- Anchors a shoe strap or a heel support to the edge of an exoskeleton's foot plate.
- Datum: the axis of an M5 thread in the plate; x outward, z up from the seat.
- Seat: sunk 1 mm into the plate, 24.4 mm wide, from x = −10.5 to at least x = +10. The tread beside it ends at z = 4, and nothing may stand above that under the shoe.
- The heel support lies against the plane x = 18 from inside. Straps lie outside it.
- Rivet: 4 mm, at z = 21, on the centre line.
- Pull: 200 N, upward along the strap, which leans up to 40° fore or aft.
- Shoes rub against it and trouser legs pass it, indoors.
- 300 a year, the same at all ten places on a pair of feet.

At 300 a year without press tools, a laser-cut blank with one bend is the plain answer. 5052-H32 takes the bend without cracking.

The sheet is 4 mm thick, which makes the foot flush with the tread. It is 24 mm wide to fit the seat, which keeps it from turning on its single screw. The inside bend radius is 6 mm. The upright's inner face comes to x = 18 and it rises to z = 31, leaving 10 mm above the rivet. All free corners have a 6 mm radius, for shoes and cloth.

The 5.5 mm screw hole is countersunk to 11.2 mm, so the head lies level under the shoe. The strap is 2 mm thick and lies on the upright's outer face, so the pull acts 23 mm outside the screw and bends the foot with 4.6 N m. Even if the countersink is counted at full width through the sheet, that is 135 MPa, against a yield of about 190.

The part in build123d (millimetres):

```python
"""Strap lug. x outward from the inner face of its upright, z up from its seat."""

import math
from dataclasses import dataclass
from build123d import *

SOLE_T, FOOT_T, TREAD_T = 3, 11, 3
LUG_T, LUG_BEND, LUG_FOOT, LUG_SCREW = 4, 6, 28, 18
LUG_Z = SOLE_T + FOOT_T + TREAD_T - LUG_T  # flush with the tread
TAB_W = 24
TAB_TOP = 44
RIVET_Z = 34
CLEAR = {3: 3.4, 4: 4.5, 5: 5.5, 6: 6.6, 8: 9}
SINK = {5: 11.2, 6: 13.44}  # heads ISO 10642
CUT, BASE = Mode.SUBTRACT, (Align.CENTER, Align.CENTER, Align.MIN)


def both(v):
    return -v, v


def disc(d, z0, z1, at=((0, 0),), mode=Mode.ADD, on=Plane.XY):
    with Locations(*[on.location * Pos(x, y, z0) for x, y in at]):
        Cylinder(d / 2, z1 - z0, align=BASE, mode=mode)


def bore(d, z0, z1, at=((0, 0),), on=Plane.XY):
    disc(d, z0, z1, at, CUT, on)


def lead_in(d, on, at=((0, 0),), size=0.5):
    """A chamfer at the mouth of bores under the plane."""
    with Locations(*[on.location * Pos(x, y, -size) for x, y in at]):
        Cone(d / 2, d / 2 + size, size, align=BASE, mode=CUT)


def top(z):
    return Plane.XY.offset(z)


@dataclass(frozen=True)
class Band:
    """A strip bent in the XY plane, as wide as `width` along z. Steps are straight lengths or (radius, turn) on its middle line."""
    start: tuple
    heading: float
    steps: tuple
    width: float
    thick: float
    corner: float = 0

    def stations(self):
        """Place and heading before each step and after the last."""
        here = Pos(*self.start) * Rot(0, 0, self.heading)
        found = [here]
        for step in self.steps:
            found.append(here := here * self.advance(step))
        return found

    @staticmethod
    def advance(step, share=1.0):
        if not isinstance(step, tuple):
            return Pos(step * share, 0)
        r = math.copysign(step[0], step[1])
        return Pos(0, r) * Rot(0, 0, step[1] * share) * Pos(0, -r)

    def spot(self, step, along, across=0, side=1):
        """On the left (1) or right (-1) face of a straight step: x along the strip, z out of the face."""
        return self.stations()[step] * Pos(along, side * self.thick / 2, across) * Rot(-90 * side, 0, 0)

    def section(self):
        marks, edges = self.stations(), []
        for y in both(self.thick / 2):
            for here, step in zip(marks, self.steps):
                a, m, b = ((here * self.advance(step, share) * Pos(0, y)).position for share in (0, 0.5, 1))
                edges.append(Edge.make_three_point_arc(a, m, b) if isinstance(step, tuple) else Edge.make_line(a, b))
        edges += [Edge.make_line(*((end * Pos(0, y)).position for y in both(self.thick / 2))) for end in (marks[0], marks[-1])]
        return Face(Wire(edges))


def strip(band, holes=()):
    """A band as a solid, with holes (spot, diameter)."""
    with BuildPart() as p:
        extrude(band.section(), band.width / 2, dir=(0, 0, 1), both=True)
        if band.corner:
            marks = band.stations()
            tips = [(end * Pos(0, 0, z)).position for end in (marks[0], marks[-1]) for z in both(band.width / 2)]
            fillet([e for e in p.edges() if any((e.center() - tip).length < 0.01 for tip in tips)], band.corner)
        for spot, d in holes:
            bore(d, -band.thick - 0.5, 0.5, on=Plane(spot))
    return p.part


band = Band((-LUG_FOOT, LUG_T / 2), 0, (LUG_FOOT - LUG_BEND, (LUG_BEND + LUG_T / 2, 90), TAB_TOP - LUG_Z - LUG_T - LUG_BEND), TAB_W, LUG_T, 6)
with BuildPart() as p:
    add(Rot(90, 0, 0) * strip(band))
    bore(4.2, 0, LUG_T, [(0, RIVET_Z - LUG_Z)], Plane.YZ)
    bore(CLEAR[5], 0, LUG_T, [(-LUG_SCREW, 0)])
    lead_in(CLEAR[5], top(LUG_T), [(-LUG_SCREW, 0)], (SINK[5] - CLEAR[5]) / 2)

result = p.part
```
